Cover for a 1200 V power module, 100,000 a year, V-0. Datum: centre of the underside.

- Baseplate: 103.5 mm long, 58.6 mm wide between its corner ears (x = ±35.5), top at 3.0 rising to 3.4 at the ends. M6 screws with 12 mm washers at (±46.5, ±24).
- Liquid gel is filled to 10.5 after fitting, then cured. It must not leak, and needs air above.
- Three upright copper strips, 14 x 1.2 mm, at x = -28, 0, 28, y = 8.2, with 21 mm shoulders topping out at 20.75. Later they are folded forward over loose M6 nuts at y = 0, their undersides at 29.2 and their tips at y = -8. Screws reach down to 20.4.
- Four 2.8 x 0.5 mm tabs at x = -48, y = ±7.5, ±13.5, tops at 30.8, 7 mm free. Their holder fills x = -50 to -43, y = ±14.7, up to 20.8.
- Loads: 100 N each way per strip, 5 N m per nut, 50 N each way per tab. The holder passes a tab's pull to the cover's ceiling.
- Air paths inside between strips, and from strips to tabs, must be blocked.
- Envelope: 108 x 62 mm.

One moulding in glass-filled PBT avoids a lid joint. Sides are 2.5 mm, roof and scallops 1.8 mm, with 1° of draft. The scallops, 7 mm in radius about the mounting screws, clear their washers.

Skirts with 0.2 mm of play locate the case on the baseplate. Four pips hold the rim level over 0.3 mm or more of silicone, which glues and seals.

Each cored boss has a 10.2 mm hexagon pocket for its nut. At 5 N m the flats bear about 40 MPa. A blind well below, down to 19.9, takes the screw and keeps the gel away from it. The strip passes a slot behind the pocket and is folded over a 1.2 mm radius. The ceiling beside the slot stops its shoulders under a pull.

Four partitions reach down to 9, so they dip 1.5 mm into the gel and close the air paths. The gel enters by a 2.2 mm port in each boss, which the folded strip then covers. Funnels under the slots guide strips and tabs in.

The part in CadQuery (millimetres):

```python
"""Case."""

import math
import cadquery as cq

BASE_L = 103.5
BASE_T = 3
WAIST_W = 58.6  # across the notches
BOW_R = 3600  # as pressed, 0.3 convex between the holes; soldering leaves about 0.1, which the screws press flat
CASE_L, CASE_W, CORNER_R, EDGE_R, DRAFT = 106, 61, 2.5, 0.8, 1
SCALLOP_X, SCALLOP_Y, SCALLOP_R = 39.5, 17, 7
SKIRT_Z, SKIRT_L, SKIRT_PLAY, EAR_ROOM, ROOF_Z = 1.7, 67.5, 0.2, 20, 22.7
WALL, SIDE_WALL, THIN_WALL, INSIDE_R, BLEND_R = 1.8, 2.5, 1.4, 1.2, 0.5
BOSS_L, BOSS_W, BOSS_R, BOSS_EDGE_R, BOSS_FOOT_R, BOSS_DRAFT = 20.8, 23, 2.5, 1.2, 0.5, 6
HOLLOW_L, HOLLOW_W = 17, 19.6  # coring under a boss
POCKET_AF, POCKET_DEPTH, CUP_WALL = 10.2, 5.4, 1.6  # holds the nut against 5 N m
LEAD_IN = 0.5  # on skirts, slots and holder, for lowering the case
WELL_D, WELL_Z = 6.8, 19.9  # takes a screw 10 below the pad's top
PARTITION_Z, PARTITION_T, RIB_DRAFT = 9, 1, 0.5  # dip into the gel between terminals, and between terminals and tabs
RIM_Z = 3.7
PIP_D, PIP_X, PIP_Y = 1, 40.9, 18.4  # stand the rim level on the baseplate, over a glue line of 0.3 or more
PORT_D, PORT_X, PORT_Y = 2.2, 5.5, -6.4  # for the gel's needle; the folded pad covers it
FEED_W, FEED_H = 8, 2  # flat for cutting off the mould's gate, on the full wall over a gap in the far skirt
PITCH = 28
PAD_W = 14
PAD_Z = 30.4
STRIP_T, FOLD_R, LEG_Y, LEG_PLAY, MOUTH_L = 1.2, 1.2, 8.2, 0.25, 15.5
TAB_W = 2.8
TAB_T = 0.5
TAB_PLAY = 0.15
TAB_X, SENSE_TAB_Y, GATE_TAB_Y = 48, 7.5, 13.5
CEILING_Z = ROOF_Z - WALL
BOSS_Z = PAD_Z - STRIP_T
POCKET_Z = BOSS_Z - POCKET_DEPTH
TERMINAL_XS = (-PITCH, 0, PITCH)
TAB_YS = (-GATE_TAB_Y, -SENSE_TAB_Y, SENSE_TAB_Y, GATE_TAB_Y)
LEG_SLOT = PAD_W + 2 * LEG_PLAY, STRIP_T + LEG_PLAY
SLOT_Y = LEG_Y + LEG_PLAY / 2  # the play lies behind the leg, which bears on the edge that it is folded over
TAB_SLOT = TAB_W + 2 * TAB_PLAY, TAB_T + 2 * TAB_PLAY
ON_FLOOR = (True, True, False)


def lean(height, angle):
    """How far a drafted face leans over a height."""
    return height * math.tan(math.radians(angle))


def copies(tool, places):
    """The same solid at several places."""
    return cq.Workplane(obj=cq.Compound.makeCompound([tool.translate(place).val() for place in places]))


def at_terminals(tool, z):
    return copies(tool, [(x, 0, z) for x in TERMINAL_XS])


def prism(plane, half, length):
    """A symmetrical profile, given by its right half, extruded to both sides of its plane."""
    points = half + [(-x, z) for x, z in reversed(half)]
    return cq.Workplane(plane).polyline(points).close().extrude(length / 2, both=True)


def hexagon(flats, height, angle):
    """A hexagonal prism that widens upwards, with corners on the x axis."""
    corners = 1 / math.cos(math.radians(30))
    return (
        cq.Workplane("XY")
        .polygon(6, flats * corners)
        .workplane(offset=height)
        .polygon(6, (flats + 2 * lean(height, angle)) * corners)
        .loft(ruled=True)
    )


def cone(bottom_r, top_r, height):
    return cq.Workplane(obj=cq.Solid.makeCone(bottom_r, top_r, height))


def case_outline(side=0, scallop=0, corner_r=CORNER_R):
    """The case from above, drawn in by one amount at its sides and ends and by another in its scallops."""
    x, y = SCALLOP_X - scallop, SCALLOP_Y - scallop
    inner = cq.selectors.BoxSelector((-x - 1, -y - 1, -1), (x + 1, y + 1, 1))
    return (
        cq.Sketch()
        .rect(CASE_L - 2 * side, 2 * y)
        .rect(2 * x, CASE_W - 2 * side)
        .clean()
        .vertices(-inner)
        .fillet(corner_r)
        .reset()
        .vertices(inner)
        .fillet(SCALLOP_R + scallop)
        .reset()
    )


def case_outside():
    """All that the mould's cavity forms: walls, roof, bosses, nut pockets, screw wells, gel ports and terminal slots."""
    body = (
        cq.Workplane("XY", origin=(0, 0, SKIRT_Z))
        .placeSketch(case_outline())
        .extrude(ROOF_Z - SKIRT_Z, taper=DRAFT)
        .faces(">Z")
        .edges()
        .fillet(EDGE_R)
    )
    boss = (
        cq.Workplane("XY")
        .placeSketch(cq.Sketch().rect(BOSS_L, BOSS_W).vertices().fillet(BOSS_R).reset())
        .extrude(BOSS_Z - ROOF_Z, taper=BOSS_DRAFT)
    )
    body = body.union(at_terminals(boss, ROOF_Z)).faces(">Z").edges().fillet(BOSS_EDGE_R)
    foot_x, foot_y = PITCH + BOSS_L / 2 + 0.1, BOSS_W / 2 + 0.1
    body = body.edges(
        cq.selectors.BoxSelector((-foot_x, -foot_y, ROOF_Z - 0.1), (foot_x, foot_y, ROOF_Z + 0.1))
    ).fillet(BOSS_FOOT_R)
    body = body.union(
        cq.Workplane("XY", origin=(CASE_L / 2 - WALL, 0, RIM_Z)).box(WALL, FEED_W, FEED_H, centered=(False, True, False))
    )

    body = body.cut(at_terminals(hexagon(POCKET_AF, POCKET_DEPTH, RIB_DRAFT), POCKET_Z))
    well_depth = POCKET_Z - WELL_Z
    well = cone(WELL_D / 2 - lean(well_depth, DRAFT), WELL_D / 2, well_depth)
    body = body.cut(at_terminals(well, WELL_Z))
    body = body.cut(
        cq.Workplane("XY", origin=(0, 0, BOSS_Z - WALL))
        .pushPoints([(x + PORT_X, PORT_Y) for x in TERMINAL_XS])
        .circle(PORT_D / 2)
        .extrude(WALL)
    )
    mouth = prism("XZ", [(MOUTH_L / 2, 0), (LEG_SLOT[0] / 2, LEAD_IN - WALL)], LEG_SLOT[1])
    body = body.cut(copies(mouth, [(x, SLOT_Y, BOSS_Z) for x in TERMINAL_XS]))
    anvils = cq.selectors.BoxSelector(
        (-CASE_L / 2, POCKET_AF / 2 + 1, BOSS_Z - 0.1), (CASE_L / 2, LEG_Y, BOSS_Z + 0.1)
    )
    return body.edges(anvils).fillet(FOLD_R)  # the pads are folded over these edges


def case_room():
    """The room inside, with the nut cups and the partitions that hang into it"""
    room = (
        cq.Workplane("XY", origin=(0, 0, SKIRT_Z))
        .placeSketch(case_outline(SIDE_WALL, WALL, INSIDE_R))
        .extrude(CEILING_Z - SKIRT_Z, taper=DRAFT)
        .faces(">Z")
        .edges()
        .fillet(BLEND_R)
    )
    hollow = (
        cq.Workplane("XY")
        .placeSketch(cq.Sketch().rect(HOLLOW_L, HOLLOW_W).vertices().fillet(INSIDE_R).reset())
        .extrude(BOSS_Z - ROOF_Z, taper=2 * DRAFT)
    )
    room = room.union(at_terminals(hollow, CEILING_Z)).faces(">Z").edges().fillet(BLEND_R)

    # ribs that tie the cup to its boss
    rib = prism(
        "YZ", [(THIN_WALL / 2, 0), (THIN_WALL / 2 + lean(POCKET_DEPTH, DRAFT), POCKET_DEPTH)], BOSS_L
    )
    cup = hexagon(POCKET_AF + 2 * CUP_WALL, POCKET_DEPTH, DRAFT).union(rib)
    room = room.cut(at_terminals(cup, POCKET_Z - THIN_WALL))
    well_depth = POCKET_Z - WELL_Z
    well_r = WELL_D / 2 + THIN_WALL
    well = cone(well_r, well_r + lean(well_depth, DRAFT), well_depth)
    room = room.cut(at_terminals(well, WELL_Z - THIN_WALL))

    height = CEILING_Z - PARTITION_Z
    partition = prism(
        "XZ", [(PARTITION_T / 2, 0), (PARTITION_T / 2 + lean(height, RIB_DRAFT), height)], CASE_W
    )
    return room.cut(copies(partition, [(i * PITCH, 0, PARTITION_Z) for i in (-1.5, -0.5, 0.5, 1.5)]))


def case_seat():
    """Room for the baseplate and its ears, which leaves a skirt on each side and end, and four pips under the rim."""
    length, width = BASE_L + 2 * SKIRT_PLAY, WAIST_W + 2 * SKIRT_PLAY
    pip_z = BASE_T + (PIP_X ** 2 + PIP_Y ** 2) / (2 * BOW_R)
    lead_in = (
        cq.Workplane("XY", origin=(0, 0, SKIRT_Z))
        .rect(length + 2 * LEAD_IN, width + 2 * LEAD_IN)
        .extrude(LEAD_IN, taper=45)
    )
    ears = (
        cq.Workplane("XY")
        .rarray(SKIRT_L + EAR_ROOM, CASE_W, 2, 2)
        .rect(EAR_ROOM, EAR_ROOM)
        .extrude(RIM_Z)
    )
    feed = cq.Workplane("XY").center(CASE_L / 2, 0).rect(2 * EAR_ROOM, FEED_W).extrude(RIM_Z)
    pips = (
        cq.Workplane("XY", origin=(0, 0, pip_z))
        .rarray(2 * PIP_X, 2 * PIP_Y, 2, 2)
        .circle(PIP_D / 2)
        .extrude(RIM_Z - pip_z)
    )
    return (
        cq.Workplane("XY")
        .rect(length, width)
        .extrude(RIM_Z)
        .union(lead_in)
        .union(ears)
        .union(feed)
        .cut(pips)
    )


def funnel(length, width):
    """The lead-in under a slot, from the ceiling at z = 0"""
    half = [(width / 2 + LEAD_IN, -BLEND_R), (width / 2 + LEAD_IN, 0), (width / 2, LEAD_IN)]
    return prism("YZ", half, length)


def make_case():
    """Five rooms, open to each other under the partitions; the slots vent the air above the gel."""
    tab_slots = [(x, y, CEILING_Z) for x in (-TAB_X, TAB_X) for y in TAB_YS]
    leg_slots = [(x, SLOT_Y, BOSS_Z - WALL) for x in TERMINAL_XS]
    tab_slot = cq.Workplane("XY").box(*TAB_SLOT, WALL, centered=ON_FLOOR)
    return (
        case_outside()
        .cut(case_room())
        .cut(case_seat())
        .cut(copies(tab_slot, tab_slots))
        .cut(copies(funnel(*TAB_SLOT), tab_slots))
        .cut(copies(funnel(*LEG_SLOT), leg_slots))
    )


result = make_case()
```
